This is the middle casing of a 1.5 kW servo motor. It holds the stator, joins the two end castings and passes up to 120 W of heat to the front casting and to 40 °C air. Positions are in mm from its front face; its length is 96. Pairs in brackets are across and up from the axis, with right positive as seen from the rear.

- Stator: 118.09 outside, from 14 to 69, entering from the rear; needs a stop in front. Peak torque 21.5 N m.
- A 5 mm pin on top at 62 keys the stator.
- End castings: spigots 117 (front) and 118 (rear), 6 long, with O-rings. Four M5 screws each, at (35, 58.5) from the axis and every quarter turn.
- M8 mounting screws with 13 mm heads at (±51.3, ±51.3) need a clear path.
- On top, a connector riser centred at 72: four 6 mm feet, 0.7 deep, and M3 screws at ±15 each way. Its gasket is 40 square with a 30 mm round opening.
- Inside the riser: three 2.6 mm leads at 6.5 pitch, at 84.4, and an M3 earth screw at 68, 9 off centre.
- Outline within 130 square; IP65.
- 20,000 a year.

The section is constant along its length, so it is a 6063-T6 extrusion, sawn, bored, tapped and painted. Paint stays off the bore, both end faces, the seats of the riser's feet and the spot under the earth lug, or the motor's metal parts lose their earth. The bore is 118 from the rear and steps to 117 at 14 mm, which leaves a 0.5 mm shoulder for the stator. Both ends flare so that the O-rings enter uncut.

Grooves 2.4 mm wide run along the sides and add about 40 percent to the outline. The deepest follow the bore and leave about 4.4 mm of wall. Near the M5 holes they are only 1.8 mm deep, because a full-depth groove level with a hole would break into its thread.

The corners are cut back, which leaves 2 mm beside an M8 head.

The riser's threads are blind, so that no water follows the screws inside. They are drilled 6.8 mm deep with a flat-bottomed drill and leave at least 0.8 mm of metal above the bore; an ordinary 118° point would go deeper and leave under 0.4 mm. The lead slot, pin hole and earth screw do go through, but the riser's seal closes round all three. The slot runs up to 1.6 mm under the gasket, which still leaves 4.6 mm of it outside.

The model, in CadQuery:

```python
"""Large housing.

z runs rearward from the motor's mounting face, so this casing's front face, the brief's zero, is at z = 14.
y is up, and x is to the right as seen from the rear.
"""

from math import radians, sqrt, tan
import cadquery as cq

PITCH = {3: 0.5, 5: 0.8}
BOARD_T = 1.6
PIN_PROUD = 0.4
EARTH_SCREW = 3

# Mounting face of the 130 frame
square = 130
tie, tie_d, tie_tap = (35, 58.5), 5, 13.5
seam, back, notch, notch_r, edge_r = 14, 110, 41, 2, 1
# Casing inside
ramp, register_d = (0.7, 1.6), 117
earth_at, lead_slot, lead_d = (9, 82), (17, 6), 2.6
# Stator
pin, pin_z = (5, 8, 2), 76
stator_d, stack_z, stack = 118, 28, 55
fence = (1.5, 12)

FIN_PITCH, FIN_GAP, FIN_GAPS, FIN_ROOT_R, SHALLOW_GAP, DEEP_GAPS = 4.7, 2.4, 8, 63.5, 1.8, 6
NOTCH_WEB, NOTCH_GAPS = 8.5, (51.8, 56.5, 61.2)
RISER_Z = 86
RISER_PILOT, RISER_TAP = 0.7, 6  # depths in the housing, of the riser's feet and of its blind threads
SOCKET_SCREWS = 30
SOCKET_SCREW = 3
FOOT_D = 6
FOOT_PLAY = 0.1

half = square / 2
stack_end = stack_z + stack
board_z = stack_end + fence[1]
pin_top = board_z + BOARD_T + PIN_PROUD
lead_z = pin_top + lead_d / 2 + 0.1


def quarters(x, y):
    return [(x, y), (-y, x), (-x, -y), (y, -x)]


def body_corners():
    """The square of the body, with its corners relieved for the heads of ISO 4762 mounting screws, M8."""
    corner = [(half, notch), (notch + NOTCH_WEB, notch), (notch, notch + NOTCH_WEB), (notch, half)]
    return [p for turned in zip(*[quarters(*c) for c in corner]) for p in turned]


def tapped_hole(d, depth):
    """A blind tapped hole that runs down from z = 0, drilled three pitches deeper."""
    core, floor = (d - PITCH[d]) / 2, depth + 3 * PITCH[d]
    points = [(0, 0), (d / 2, 0), (d / 2, -depth), (core, -depth), (core, -floor), (0, -floor - core * tan(radians(20)))]
    return cq.Workplane("XZ").polyline(points).close().revolve(360, (0, 0, 0), (0, 1, 0))


def fin_gaps():
    """Places of the roots of the gaps between the fins."""
    heights = [(k + 0.5) * FIN_PITCH for k in range(FIN_GAPS)]
    roots = [(sqrt(FIN_ROOT_R**2 - y**2) if k < DEEP_GAPS else half - SHALLOW_GAP, y) for k, y in enumerate(heights)]
    return roots + [(notch - SHALLOW_GAP, y) for y in NOTCH_GAPS]


def housing_bore():
    """From the rear: the stator's seat, its shoulder, and the flange's register, with a ramp for the O-ring at each end."""
    seat, register, (wide, long) = stator_d / 2, register_d / 2, ramp
    return [(seat + wide, back), (seat, back - long), (seat, stack_z), (register, stack_z), (register, seam + long), (register + wide, seam)]


def riser_hole_floor():
    return RISER_TAP + 1.6 * PITCH[SOCKET_SCREW]


def socket_screws():
    return quarters(SOCKET_SCREWS / 2, SOCKET_SCREWS / 2)


# The extruded section
reach = 12
part = (
    cq.Workplane("XY", origin=(0, 0, seam))
    .polyline(body_corners()).close()
    .extrude(back - seam)
    .edges("|Z exc (>X or <X or >Y or <Y)").fillet(notch_r)
    .edges("|Z and (>X or <X or >Y or <Y)").fillet(edge_r)
)
gaps = (
    cq.Workplane("XY", origin=(0, 0, seam))
    .pushPoints([(side * (x + reach / 2), way * y) for x, y in fin_gaps() for side in (1, -1) for way in (1, -1)])
    .slot2D(reach, FIN_GAP)
    .extrude(back - seam)
)
bore = (
    cq.Workplane("XZ")
    .polyline([(0, back), *housing_bore(), (0, seam)]).close()
    .revolve(360, (0, 0, 0), (0, 1, 0))
)
part = part.cut(gaps).cut(bore)

rear_hole = tapped_hole(tie_d, tie_tap)
front_hole = rear_hole.rotate((0, 0, 0), (1, 0, 0), 180)
for x, y in quarters(*tie):
    part = part.cut(front_hole.translate((x, y, seam))).cut(rear_hole.translate((x, y, back)))

# On top of the motor: x points left, y rearward
top = cq.Plane(origin=(0, half, 0), xDir=(-1, 0, 0), normal=(0, 1, 0))

# The way out for the phase leads, and the holes of the stator's pin and the earth screw; all lie within the gasket's outline
part = part.cut(
    cq.Workplane(top)
    .moveTo(0, lead_z).slot2D(*lead_slot)
    .moveTo(0, pin_z).circle(pin[0] / 2)
    .moveTo(*earth_at).circle(EARTH_SCREW / 2)
    .extrude(-half / 2)
)

# bare seats for the riser's feet, and threads that are blind, so that no water follows the screws
riser_holes = [(x, RISER_Z + z) for x, z in socket_screws()]
for d, depth in [
    (FOOT_D + FOOT_PLAY, RISER_PILOT),
    (SOCKET_SCREW, RISER_TAP),
    (SOCKET_SCREW - PITCH[SOCKET_SCREW], riser_hole_floor()),
]:
    part = part.cut(cq.Workplane(top).pushPoints(riser_holes).circle(d / 2).extrude(-depth))

result = part
```
